Cover a robot's lower sides and rear. It must come off rearward while all above stays. Datum: floor, body centre; x forward, y left.

- Frame faces carry M4 threads: y = ±198.5 at x = 128, z = 104, 150, 236; x = -233.5 at y = ±91, z = 104, 236.
- Base plate: rear corners R93, 0.5 mm inside those faces.
- The cover above starts at z = 245, outside at y = ±200 and x = -235. The front covers lap over yours from x = 122 and share its side screws.
- Rear: charging block at y = 0, z = 127, its face 57 x 27, M4 screws at y = ±40. Couplings of 16 mm at y = -35, 0, 35, z = 45. A 16 mm key switch at y = -62, z = 200.
- Each side: 16 mm sensors at x = 48 and 73, z = 226.

It must clear 8 mm sills. Wet floors, knocks from trolleys. 120 a year.

A U open to the front slides off rearward, so one sheet does both sides and the rear. Frame and upper cover leave exactly 1.5 mm between them, which sets the thickness. Aluminium 5052 rolls well and stands wet floors under paint. A moulded cover this size would need a costly tool for 120 a year.

The blank is lasered with all its openings, then rolled at both rear corners to 95 mm outside, which follows the base plate. It stands from z = 20, clear of the sills, to 244, 1 mm under the next cover. Its sides run forward to x = 141, so the front covers lap it by 19 mm and their shared screws pass both sheets.

The charging window is 60 x 30 mm, 1.5 mm free all round, and the round parts get a few tenths of play. The edges of the outline and the window are broken by 0.3 mm, for hands and so that the paint holds.

CAD program (OpenSCAD, mm):

```openscad
// Skirt.

$fn = 96;

REAR = -235;
HALF = 200;
REAR_R = 95;
SEAM = 122;
SKIN = 1.5;
LAP = 19;
EDGE_BREAK = 0.3;  // on the cut edges of the large covers
SKIRT_Z = 20;
WAIST_Z = 245;
SONAR_X = [48, 73];
SONAR_Z = 226;
SONAR_D = 16;
CONTACT_Z = 127;
CONTACT_HOLE = [60, 30];
CONTACT_R = 3;
CONTACT_SPAN = 80;
PORT_Y = [-35, 0, 35];
PORT_Z = 45;
PORT_HOLE = 16.5;
KEY_AT = [-62, 200];  // the main switch
POST_X = 128;  // the battery slides out between the rear posts
POST_Y = 91;
SKIRT_SCREWS = [104, 150];
BROW_SCREW = 236;
CLEAR_M4 = 4.5;

FRONT = SEAM + LAP;
TOP = WAIST_Z - 1;
EPS = 0.1;

// Centres of the wrap's corners; the front pair lies past the cut ends.
WRAP_X = [REAR + REAR_R, FRONT + EPS];
WRAP_Y = [-HALF + REAR_R, HALF - REAR_R];

// A block with round corners about the given centres, tapering from r1 to r2.
module block(xs, ys, z0, z1, r1, r2) {
    hull()
        for (x = xs, y = ys)
            translate([x, y, z0])
                cylinder(h = z1 - z0, r1 = r1, r2 = r2);
}

// Cutter for an opening from z0 to z1 with both its rims broken.
module opening(xs, ys, z0, z1, r) {
    flare = EDGE_BREAK + EPS;
    block(xs, ys, z0 - EPS, z1 + EPS, r, r);
    block(xs, ys, z0 - EPS, z0 + flare, r + flare, r - EPS);
    block(xs, ys, z1 - flare, z1 + EPS, r - EPS, r + flare);
}

module drilled(d) {
    translate([0, 0, -SKIN - EPS])
        cylinder(h = SKIN + 2 * EPS, d = d);
}

// A place on a side face, with z pointing out.
module on_side(x, z, side) {
    translate([x, side * HALF, z])
        rotate([-90 * side, 0, 0])
            children();
}

// A place on the rear face, with its x level.
module on_rear(y, z) {
    translate([REAR, y, z])
        rotate([90, 0, -90])
            children();
}

// Plan that trims the front ends of the wrap and breaks their edges.
module front_trim() {
    b = EDGE_BREAK;
    back = FRONT - b - EPS;
    polygon([
        [REAR - 1, -HALF - EPS],
        [back, -HALF - EPS],
        [FRONT, -HALF + b],
        [FRONT, -HALF + SKIN - b],
        [back, -HALF + SKIN + EPS],
        [back, HALF - SKIN - EPS],
        [FRONT, HALF - SKIN + b],
        [FRONT, HALF - b],
        [back, HALF + EPS],
        [REAR - 1, HALF + EPS]
    ]);
}

module wrap() {
    intersection() {
        difference() {
            hull() {
                block(WRAP_X, WRAP_Y, SKIRT_Z, TOP,
                      REAR_R - EDGE_BREAK, REAR_R - EDGE_BREAK, $fn = 360);
                block(WRAP_X, WRAP_Y, SKIRT_Z + EDGE_BREAK, TOP - EDGE_BREAK,
                      REAR_R, REAR_R, $fn = 360);
            }
            opening(WRAP_X, WRAP_Y, SKIRT_Z, TOP, REAR_R - SKIN, $fn = 360);
        }
        translate([0, 0, SKIRT_Z - 1])
            linear_extrude(TOP - SKIRT_Z + 2)
                front_trim();
    }
}

module cover_screws(heights, rear_heights) {
    for (s = [-1, 1]) {
        for (z = heights)
            on_side(POST_X, z, s) drilled(CLEAR_M4);
        for (z = rear_heights)
            on_rear(s * POST_Y, z) drilled(CLEAR_M4);
    }
}

module contact_hole() {
    x = CONTACT_HOLE[0] / 2 - CONTACT_R;
    y = CONTACT_HOLE[1] / 2 - CONTACT_R;
    opening([-x, x], [-y, y], -SKIN, 0, CONTACT_R);
}

module skirt() {
    difference() {
        wrap();

        cover_screws([SKIRT_SCREWS[0], SKIRT_SCREWS[1], BROW_SCREW],
                     [SKIRT_SCREWS[0], BROW_SCREW]);
        for (s = [-1, 1])
            on_rear(s * CONTACT_SPAN / 2, CONTACT_Z) drilled(CLEAR_M4);

        for (x = SONAR_X, s = [-1, 1])
            on_side(x, SONAR_Z, s) drilled(SONAR_D + 0.2);

        for (y = PORT_Y)
            on_rear(y, PORT_Z) drilled(PORT_HOLE);
        on_rear(KEY_AT[0], KEY_AT[1]) drilled(PORT_HOLE);

        on_rear(0, CONTACT_Z) contact_hole();
    }
}

skirt();
```
